Each of a sprayer drone's four nozzle booms hangs from a fork and must swing 90 degrees to either side, for folding or when a branch hits it, and stay where it is put. This part connects the boom's stem to the fork; the yearly need is 240. The fork's cheeks are 14 mm apart and rounded to a 10 mm radius about a 5 mm pivot bolt, and its base plate lies 13 mm above the pivot and reaches 14 mm to each side of it. A disc spring, 0.7 mm high when tightened, shares the gap and presses with 400 N. The stem is an 18 mm carbon tube that starts 21 mm below the pivot. The whole boom weighs 0.16 kg, with nozzle tips 299 mm below the pivot, and is wet with spray all day.

The joint has to hold by friction. At 400 N and a friction coefficient near 0.2, the plain face resists 0.56 N m at about 7 mm radius, and the disc spring's inner edge, at 2.6 mm, another 0.2. The boom held out level needs about 0.3 N m, taking its centre of mass 200 mm out. A knock of roughly 3 N at the tips makes it give way.

The tongue is 13.3 mm thick: the fork's 14 less the spring. Its eye is 20 mm across, matching the cheeks, with a 5.3 mm hole.

Below, the body starts 10.5 mm from the pivot, so it swings past the cheeks with 0.5 mm to spare. It is 26 mm across, and at 90 degrees its side meets the base plate 13 mm away, which makes the end stop without an extra feature.

The stem is bonded 32 mm deep in an 18.3 mm bore with a lead-in. The outside tapers toward the mouth, where less moment remains. PA12 resists the wet, and printing needs no mould for a part this small.

The model, in CadQuery:

```python
"""Boom root. The origin lies on the stem's axis, 51 mm above the pivot; z points up, x along the pivot bolt."""

import cadquery as cq

PRINT_FIT = 0.3
BOOM_PIVOT = -51
SPRING_H = 0.7
STEM_D = 18
STEM_Z = (-72, -232)


def turned(profile):
    """Revolves (radius, place along the axis) corners."""
    return cq.Workplane("XZ").polyline(profile).close().revolve(360, (0, 0), (0, 1))


def seat(d, z, length):
    """A bore with a lead-in at its mouth."""
    return turned([(0, z), (d / 2 + 0.6, z), (d / 2, z + 0.6), (d / 2, z + length), (0, z + length)])


top = BOOM_PIVOT - 10.5
lug = (
    cq.Workplane("YZ", origin=(-7, 0, 0))
    .moveTo(-10, top)
    .lineTo(10, top)
    .lineTo(10, BOOM_PIVOT)
    .threePointArc((0, BOOM_PIVOT + 10), (-10, BOOM_PIVOT))
    .close()
    .moveTo(0, BOOM_PIVOT)
    .circle(5.3 / 2)
    .extrude(14 - SPRING_H)
)

result = (
    turned([(0, top), (13, top), (13, STEM_Z[0]), (10.8, -104), (0, -104)])
    .union(lug)
    .cut(seat(STEM_D + PRINT_FIT, -104, STEM_Z[0] + 104))
)
```
